The part carries one right-angle gearmotor, with its wheel, on the lower rail of a robot chassis. Positions are from the axle: first along the rail, plus toward the near end of the chassis (on the right, seen from outside), then up.

- Rail: 10 mm thick, from -20 to -10 in height. Use its holes at (-15, -15) and (-5, -15). They are 4.2 mm, with a counterbore 6.2 mm wide and 1.5 deep in the inner face.
- Gearbox: its face is parallel to the rail's inner face and 5 mm further in. It reaches down to -11. M3 threads at (-15, 25), (-5, 25), (5, 25), (5, -5) and (-15, -5); two screws are enough. A 4 mm shaft passes outward.
- Room: an upright stands at +10 along the rail, with a cross beam and an end panel flush with it further in, and an upper rail begins at +40. Below the gearbox there is free space behind.

The wheel pushes up with 6.6 N at worst, up to 41.5 mm outside the rail's inner face, and the drive gives 0.14 N m. Axle height must repeat within 0.1 mm after rebuilding. 2,000 a year.

Screws in clearance holes would let the axle settle anywhere, so two hollow 6.1 mm spigots locate the plate in the rail's counterbores with 0.1 mm of play. They carry weight and drive torque, and the screws only pull.

That pull is small. The wheel's moment is 6.6 x 41.5 = 274 N mm. Against the roughly 4 mm from screw to the edge of the rail's flat, it asks some 70 N of the two screws together.

The play alone does not hold the axle's height. The axle lies 5 mm beyond the nearer spigot and the spigots are 10 mm apart, so the plate can also tilt. The axle can sit 1.5 x 0.05 + 0.5 x 0.05 = 0.1 mm high or low, which is 0.2 mm between two rebuilds and misses the 0.1 asked. So the shaft is lifted while the plate's screws are tightened: the spigots then end against the same sides of their counterbores each time, and the axle always sits the same 0.1 mm high. The wheel's load pushes them the same way. The drive can push them back with 140 / 10 = 14 N each, but a screw tightened to 0.3 N m presses plate and rail together with some 500 N, which at a friction of 0.2 holds 100 N. The model's note names the lifting step.

The plate is moulded ABS, 29 x 50 x 5 mm, which leaves 0.5 mm to the cross beam and the end panel. Threads moulded in ABS would wear at each rebuild, so there are holes for M3 heat-set inserts. The inserts are 6 mm long and the plate is only 5, so 2 mm bosses deepen it behind, below the gearbox.

A 10 mm grid of 4.2 mm holes covers the gearbox's threads. Blind pockets from behind thin the solid places between them. The shaft has a 4.8 mm hole.

CAD program (CadQuery, mm):

```python
"""Motor plate A."""

from math import radians, tan
import cadquery as cq

GRID = 10
HALF = GRID / 2
DRAFT = 1
BEAM_DRAFT = 0.6
M3_CLEAR = 3.4
SPIGOT_D, SPIGOT_LENGTH, LEAD = 6.1, 1.3, 0.3  # what centres a piece in a beam's counterbore, 0.1 of play
CLEARANCE = 10
LOW_Z = CLEARANCE + HALF
PANEL_HOLE, PANEL_MOUTH = 4.2, 5.4
PLATE_WIDTH, PLATE_HEIGHT, PLATE_THICK = 30, 50, 5
PLATE_RELIEF = 0.5  # each side, clear of the cross beam and the tips of its screws
PLATE_Y = 50
PLATE_Z = CLEARANCE + PLATE_HEIGHT / 2
PLATE_BOLTS = (40, 50)
PLATE_SHAFT_HOLE, PLATE_POCKET, PLATE_POCKET_DEPTH = 4.8, 4.6, 3
INSERT_HOLE = 3.8
INSERT_BOSS = 7.6
INSERT_BOSS_HEIGHT = 2
AXLE_Y, WHEEL_RADIUS = 55, 30


def lean(depth, angle=DRAFT):
    return depth * tan(radians(angle))


def steps(length):
    """Grid places along a length, from end to end."""
    return [GRID * (k + 0.5) - length / 2 for k in range(round(length / GRID))]


def turned(points):
    """A solid of revolution about z through (radius, z) points."""
    return cq.Workplane("XZ").polyline(points).close().revolve(360, (0, 0, 0), (0, 1, 0)).val()


def sunk_hole(d, mouth, half):
    """A hole along z, narrowest in the middle, with a countersink at each end."""
    wide = d / 2 + lean(half, BEAM_DRAFT)
    neck = half - (mouth / 2 - wide)
    return turned([(0, -half), (mouth / 2, -half), (wide, -neck), (d / 2, 0), (wide, neck), (mouth / 2, half), (0, half)])


def spigot(root=0):
    """Enters a beam's counterbore along z; root is how far it reaches back into its own piece."""
    return turned([(0, -root), (SPIGOT_D / 2, -root), (SPIGOT_D / 2, SPIGOT_LENGTH - LEAD), (SPIGOT_D / 2 - LEAD, SPIGOT_LENGTH), (0, SPIGOT_LENGTH)])


def placed(solid, points, z=0):
    """Copies of a solid at (x, y) points, at height z."""
    return cq.Workplane("XY", origin=(0, 0, z)).pushPoints(points).eachpoint(lambda loc: solid.moved(loc), True)


PLATE_SHAFT = (AXLE_Y - PLATE_Y, WHEEL_RADIUS - PLATE_Z)
PLATE_POCKETS = [(x, y) for x in steps(PLATE_WIDTH - GRID) for y in steps(PLATE_HEIGHT - GRID) if (x, y) != PLATE_SHAFT]


def make_motor_plate_a():
    """Outer face toward +z, x along the rail toward the near end, y up. The origin is the plate's middle, and the axle is at (5, -5). Two hollow spigots seat in the rail's counterbores: they carry the load and set the axle's height to 0.1 either way. Lift the shaft while the plate's screws are tightened, so that the axle sits at the same height after each rebuild."""
    half, deep = PLATE_THICK / 2, PLATE_THICK + INSERT_BOSS_HEIGHT
    taper = lean(deep / 2, BEAM_DRAFT)
    hole, shaft_hole, peg = sunk_hole(PANEL_HOLE, PANEL_MOUTH, half), sunk_hole(PLATE_SHAFT_HOLE, PANEL_MOUTH, half), spigot()
    bolts = [(y - PLATE_Y, LOW_Z - PLATE_Z) for y in PLATE_BOLTS]
    holes = [(x, y) for x in steps(PLATE_WIDTH) for y in steps(PLATE_HEIGHT) if (x, y) not in bolts]

    pocket = cq.Solid.makeCone(PLATE_POCKET / 2, PLATE_POCKET / 2 - lean(PLATE_POCKET_DEPTH), PLATE_POCKET_DEPTH)
    boss = cq.Solid.makeCone(INSERT_BOSS / 2 - lean(INSERT_BOSS_HEIGHT), INSERT_BOSS / 2, INSERT_BOSS_HEIGHT)
    insert_hole = cq.Solid.makeCone(INSERT_HOLE / 2 + taper, INSERT_HOLE / 2 - taper, deep)
    screw_hole = cq.Solid.makeCylinder(M3_CLEAR / 2, SPIGOT_LENGTH)

    outline = cq.Sketch().rect(PLATE_WIDTH - 2 * PLATE_RELIEF, PLATE_HEIGHT).vertices().fillet(1.5)
    return (
        cq.Workplane("XY")
        .placeSketch(outline)
        .extrude(half, both=True, taper=DRAFT)
        .cut(placed(hole, holes))
        .cut(placed(shaft_hole, [PLATE_SHAFT]))
        .cut(placed(pocket, PLATE_POCKETS, -half))  # cored from behind
        .union(placed(boss, bolts, -half - INSERT_BOSS_HEIGHT))
        .union(placed(peg, bolts, half))
        .cut(placed(insert_hole, bolts, half - deep))
        .cut(placed(screw_hole, bolts, half))
    )


result = make_motor_plate_a()
```
